Design the main body of a 60 mm servo motor. Stations run back from the mounting face, in mm; "aside" runs anticlockwise, seen from the shaft's end.

- Machine: 60 square flange, four M5 bolts on a 70 circle, heads behind; pilot 50 h7, 3 high.
- Axis: 22 x 4 shaft seal, floor at 1.2; 32 x 9 bearing from 2.8, with a DIN 472 circlip behind; stator 54.1 across, shrunk in from 21.2 to 44.2.
- Rear, at 55: 54 h6 spigot, 54 x 1 O-ring. On each side, one M3 screw 26.8 out and −16 aside, and one M2.5 at 27.4 and 16.6 (top: 26.5 and 15.4).
- Top: 2 mm stator pin at 42.2; two M2.5 hood screws 26 apart at 45.8; three power cores, 3.4 apart, at 50.4, centred 3.2 aside; M2.5 earth screw at 45.6, 5.4 the other way.

The bearing carries 369 N. The stator gives 1.91 N m, and the whole motor 38 W of heat. It gets hosed. 20,000 a year.

Heat has to reach the flange, and the volume pays for a die, so this is an A380 die casting with four side slides. It is painted first; then the mounting face, pilot, seats and rear face are turned bright.

The stator fills most of the square, which leaves 3 mm of wall at the middle of each side. The corners are cut back and hollowed behind the 7 mm flange, so that bolts and heads go in from the rear. The lobes beside these reliefs hold the rear screws.

Inside, the cast core tapers by 1.3°. Boring to 54 mm stops at 21.2 and leaves a shoulder about 1 mm wide for the stator. The bearing seat has a 3 mm wall and runs past the circlip groove, so the groove has metal behind it.

In front, a recess with six ribs lightens the pilot and leaves a 3.8 mm web outside the bearing seat. On top, a 10.8 x 4 mm slot passes the cores, and a 6 mm spot face cuts through the paint for the earth.

The part in CadQuery (millimetres):

```python
"""Housing."""

import math
import cadquery as cq

FRAME = 60
FLANGE_T = 7
FLANGE_R = 4
FLANGE_EDGE = 0.4
BOLT_CIRCLE = 70
BOLT_HOLE = 5.5  # for M5
PILOT_D = 50  # h7
PILOT_H = 3
RECESS_D = 44
RECESS_DEPTH = 3.7
RECESS_LEDGE = 0.6
BOSS_D = 27.4
RIBS = 6
RIB_W = 4.6
RIB_DROP = 0.7
POCKET_R = 1.2
HOUSING_L = 55
LOBE = 19.2  # half the width of a side face
RELIEF = 24.2  # where a ledge meets the corner's slanted face
SCOOP = 0.9  # the reliefs deepen toward the flange, for the bolt heads
SCOOP_AT, SCOOP_RAMP = 25, 6
HOLLOW_MOUTH, HOLLOW_D = 8, 11.6  # there the slanted face is hollowed round the bolt
EDGE_R = 0.8
SCREW_OUT, SCREW_ASIDE = 26.8, 16  # the middle of a lobe; the lobes take the shield's and the cover's screws in turn
COVER_SCREW = (27.4, 16.6)  # out and aside
TOP_SCREW = (26.5, 15.4)  # the top one stands further in, so that shield, gasket and cover fit one way only
STOCK = 0.5  # on machined faces
DRAFT = 3
SKIN_DRAFT = 1.5
CORE_DRAFT = 1.3
CAST_R = 0.8
LEAD_IN = 0.4
EDGE_BREAK = 0.3
M25 = 2.5
M25_DRILL = 2.05
M3 = 3
M3_DRILL = 2.5
SHIELD_THREAD, COVER_THREAD = 6.4, 5.4  # in the top lobes their holes end short of the hood's screws
CHIP_ROOM = 1.5  # drilled beyond a blind thread
FRONT_D = 32
FRONT_W = 9
FRONT_BEARING_AT = 2.8
CIRCLIP_GROOVE = 33.7
CIRCLIP_SLOT = 1.3
CIRCLIP_EDGE = 2.6
CIRCLIP_AT = FRONT_BEARING_AT + FRONT_W
SEAT_END_AT = CIRCLIP_AT + CIRCLIP_SLOT + CIRCLIP_EDGE + EDGE_BREAK
SEAT_WALL = 3
SEAT_SHOULDER_D, SEAT_RELIEF = 29, 0.4  # it touches the outer ring only
FRONT_WALL = 4.5
SEAL_D, SEAL_W = 22, 4
SEAL_AT = 1.2  # its floor
SEAL_SHOULDER_D = 18
STATOR_D = 54
STATOR_AT = 21.2
STATOR_PIN_D = 2
STATOR_PIN_AT = 42.2
PHASE_PITCH, PHASE_X, PHASE_AT = 3.4, -3.2, 50.4  # the row of power cores
ORING_WIDTH = 1.35
ORING_DEPTH = 0.8
HOOD_AT = 45.8
HOOD_SCREWS = 26
HOOD_THREAD, HOOD_DRILLED = 3.6, 4.4  # blind, so that no water passes along the screws
LEAD_SLOT_W = 4
LEAD_SLOT_L = 2 * PHASE_PITCH + LEAD_SLOT_W
EARTH_X = 5.4
EARTH_AT = 45.6
EARTH_SEAT_D, EARTH_SPOT = 6, 0.2  # spot-faced through the paint
TOP = cq.Plane((0, FRAME / 2, 0), (-1, 0, 0), (0, 1, 0))  # the motor's top face; its y runs toward the shaft's tip


def lean(height, degrees):
    """How far a drafted wall leans over its height."""
    return height * math.tan(math.radians(degrees))


def turned(x, y, degrees):
    c, s = math.cos(math.radians(degrees)), math.sin(math.radians(degrees))
    return (x * c - y * s, x * s + y * c)


def around(points, count):
    """The points, repeated evenly round the axis, with their corner radii."""
    return [(*turned(x, y, 360 * k / count), *radius) for k in range(count) for x, y, *radius in points]


def outline(points):
    """A polygon through (x, y) or (x, y, corner radius)."""
    wire = cq.Wire.makePolygon([cq.Vector(*p[:2]) for p in points], close=True)
    for radius in sorted({p[2] for p in points if len(p) > 2}):
        corners = [cq.Vector(*p[:2]) for p in points if p[2:] == (radius,)]
        wire = wire.fillet2D(radius, [v for v in wire.Vertices() if any((v.Center() - c).Length < 1e-6 for c in corners)])
    return cq.Sketch().face(wire)


def revolved(points):
    """The outline through (radius, z), revolved round the motor's axis."""
    return cq.Workplane("XZ").placeSketch(outline(points)).revolve(360, (0, 0, 0), (0, 1, 0))


def body_outline(scoop=0):
    side, lobe, relief = FRAME / 2, LOBE - scoop, RELIEF - scoop / 2
    root = lobe + lean(side - relief, DRAFT)
    return around([(side, lobe, EDGE_R), (relief, root, EDGE_R), (root, relief, EDGE_R), (lobe, side, EDGE_R)], 4)


SHIELD_SCREWS = around([(SCREW_OUT, -SCREW_ASIDE)], 4)
COVER_SCREWS = [turned(*(TOP_SCREW if angle == 90 else COVER_SCREW), angle) for angle in (0, 90, 180, 270)]
BOLTS = around([turned(BOLT_CIRCLE / 2, 0, 45)], 4)
EARS = [(-HOOD_SCREWS / 2, -HOOD_AT), (HOOD_SCREWS / 2, -HOOD_AT)]


def housing_casting():
    """Its origin is the middle of the mounting face. z points to the shaft's tip, so the stations lie at negative z, and y points up."""
    rear, floor, rib_top = -HOUSING_L - STOCK, PILOT_H - RECESS_DEPTH, PILOT_H - RIB_DROP
    pilot, recess, boss, ledge = PILOT_D / 2 + STOCK, RECESS_D / 2, BOSS_D / 2, RECESS_D / 2 - RECESS_LEDGE
    bore, seat, seal = (STATOR_D - STOCK) / 2, FRONT_D / 2, SEAL_D / 2 - STOCK
    shoulder, relief, well = -FRONT_BEARING_AT - STOCK, SEAT_RELIEF - FRONT_BEARING_AT, SEAT_END_AT - FRONT_WALL

    # Flange; its back is the bolt heads' seat, and has no draft
    casting = (
        cq.Workplane("XY", origin=(0, 0, -FLANGE_T))
        .rect(FRAME, FRAME)
        .extrude(FLANGE_T + STOCK)
        .edges("|Z")
        .fillet(FLANGE_R)
        .faces(">Z")
        .edges()
        .chamfer(STOCK + FLANGE_EDGE)
    )

    # Body
    scooped, straight = outline(body_outline(SCOOP)), outline(body_outline())
    front = (
        cq.Workplane("XY", origin=(0, 0, SCOOP_RAMP - SCOOP_AT))
        .placeSketch(scooped)
        .extrude(SCOOP_AT - SCOOP_RAMP - FLANGE_T + 1)
    )
    ramp = (
        cq.Workplane("XY", origin=(0, 0, -SCOOP_AT))
        .placeSketch(straight, scooped.moved(cq.Location(cq.Vector(0, 0, SCOOP_RAMP))))
        .loft(ruled=True)
    )
    back = cq.Workplane("XY", origin=(0, 0, -SCOOP_AT)).placeSketch(straight).extrude(rear + SCOOP_AT)
    casting = casting.union(front).union(ramp).union(back)
    hollow = revolved([(0, -SCOOP_AT), (HOLLOW_MOUTH / 2, -SCOOP_AT), (HOLLOW_D / 2, SCOOP_RAMP - SCOOP_AT),
                       (HOLLOW_D / 2, -FLANGE_T), (0, -FLANGE_T)])
    for x, y in BOLTS:
        casting = casting.cut(hollow.translate((x, y, 0)))

    # Pilot, and the ribbed recess in it
    casting = casting.union(revolved(
        [(0, 0), (pilot + 2, 0), (pilot + 2, STOCK), (pilot + lean(PILOT_H, DRAFT), STOCK, CAST_R), (pilot, PILOT_H), (0, PILOT_H)]))
    casting = casting.cut(revolved(
        [(boss, PILOT_H), (boss + lean(RIB_DROP, DRAFT), rib_top), (recess - lean(RIB_DROP, DRAFT), rib_top), (recess, PILOT_H)]))
    mouths = cq.Sketch().circle(ledge).circle(boss + lean(RIB_DROP, DRAFT), mode="s")
    for k in range(RIBS // 2):  # each bar makes two opposite ribs
        mouths = mouths.rect(RECESS_D, RIB_W, angle=360 * k / RIBS, mode="s")
    mouths = mouths.vertices().fillet(POCKET_R).reset()
    pockets = (
        cq.Workplane("XY", origin=(0, 0, rib_top))
        .placeSketch(mouths)
        .extrude(floor - rib_top, taper=DRAFT)
        .faces("<Z")
        .edges()
        .fillet(CAST_R)
    )
    casting = casting.cut(pockets)

    # Stator room, bearing boss and seal bore
    return casting.cut(revolved(
        [(0, rear), (bore, rear), (bore - lean(-FRONT_WALL - rear, CORE_DRAFT), -FRONT_WALL, 1.5), (seat + SEAT_WALL + lean(well, DRAFT), -FRONT_WALL, 1.5),
         (seat + SEAT_WALL, -SEAT_END_AT, CAST_R), (seat - STOCK / 2, -SEAT_END_AT), (seat - STOCK / 2 - lean(well, SKIN_DRAFT), shoulder, CAST_R),
         (SEAT_SHOULDER_D / 2, shoulder), (SEAT_SHOULDER_D / 2 - STOCK, relief), (SEAL_SHOULDER_D / 2 + 0.2, relief),
         (SEAL_SHOULDER_D / 2, STOCK - SEAL_AT), (seal - lean(SEAL_W, DRAFT), STOCK - SEAL_AT), (seal, PILOT_H), (0, PILOT_H)]))


def make_housing():
    pilot, seal, seat, bore, groove, c = PILOT_D / 2, SEAL_D / 2, FRONT_D / 2, STATOR_D / 2, CIRCLIP_GROOVE / 2, LEAD_IN
    housing = housing_casting()

    # Mounting face, pilot and seal bore
    housing = housing.cut(revolved(
        [(FRAME, 0), (pilot, 0), (pilot, PILOT_H - c), (pilot - c - 1, PILOT_H + 1), (FRAME, PILOT_H + 1)]))
    housing = housing.cut(revolved(
        [(0, -SEAL_AT), (seal, -SEAL_AT), (seal, PILOT_H - c), (seal + c + 1, PILOT_H + 1), (0, PILOT_H + 1)]))

    # Rear face, O-ring recess and stator seat; the core's draft leaves its shoulder
    ring = ORING_DEPTH - HOUSING_L
    housing = housing.cut(revolved(
        [(0, -STATOR_AT), (bore, -STATOR_AT), (bore, ring + EDGE_BREAK), (bore + EDGE_BREAK, ring), (bore + ORING_WIDTH, ring),
         (bore + ORING_WIDTH, -HOUSING_L), (FRAME, -HOUSING_L), (FRAME, -HOUSING_L - 1), (0, -HOUSING_L - 1)]))

    # Bearing seat with its circlip groove
    housing = housing.cut(revolved(
        [(0, -FRONT_BEARING_AT), (seat, -FRONT_BEARING_AT), (seat, -CIRCLIP_AT), (groove, -CIRCLIP_AT), (groove, -CIRCLIP_AT - CIRCLIP_SLOT),
         (seat, -CIRCLIP_AT - CIRCLIP_SLOT), (seat, EDGE_BREAK - SEAT_END_AT), (seat + EDGE_BREAK + 1, -SEAT_END_AT - 1), (0, -SEAT_END_AT - 1)]))

    housing = housing.cut(cq.Workplane("XY").pushPoints(BOLTS).circle(BOLT_HOLE / 2).extrude(-FLANGE_T - 1))
    for places, d, drill, thread in ((SHIELD_SCREWS, M3, M3_DRILL, SHIELD_THREAD), (COVER_SCREWS, M25, M25_DRILL, COVER_THREAD)):
        screws = cq.Workplane("XY", origin=(0, 0, -HOUSING_L)).pushPoints(places)
        housing = housing.cut(screws.circle(d / 2).extrude(thread))
        screws = cq.Workplane("XY", origin=(0, 0, -HOUSING_L)).pushPoints(places)
        housing = housing.cut(screws.circle(drill / 2).extrude(thread + CHIP_ROOM))

    # Under the hood: the slot for the phases, the hole for the stator's pin, and the earth's thread with its bare seat
    openings = (
        cq.Workplane(TOP)
        .pushPoints([(-PHASE_X, -PHASE_AT)])
        .slot2D(LEAD_SLOT_L, LEAD_SLOT_W)
        .pushPoints([(-EARTH_X, -EARTH_AT)])
        .circle(M25 / 2)
        .pushPoints([(0, -STATOR_PIN_AT)])
        .circle(STATOR_PIN_D / 2)
        .extrude(-FRAME / 4)
    )
    earth_seat = cq.Workplane(TOP).pushPoints([(-EARTH_X, -EARTH_AT)]).circle(EARTH_SEAT_D / 2).extrude(-EARTH_SPOT)
    threads = cq.Workplane(TOP).pushPoints(EARS).circle(M25 / 2).extrude(-HOOD_THREAD)
    drilled = cq.Workplane(TOP).pushPoints(EARS).circle(M25_DRILL / 2).extrude(-HOOD_DRILLED)
    return housing.cut(openings).cut(earth_seat).cut(threads).cut(drilled)


result = make_housing()
```
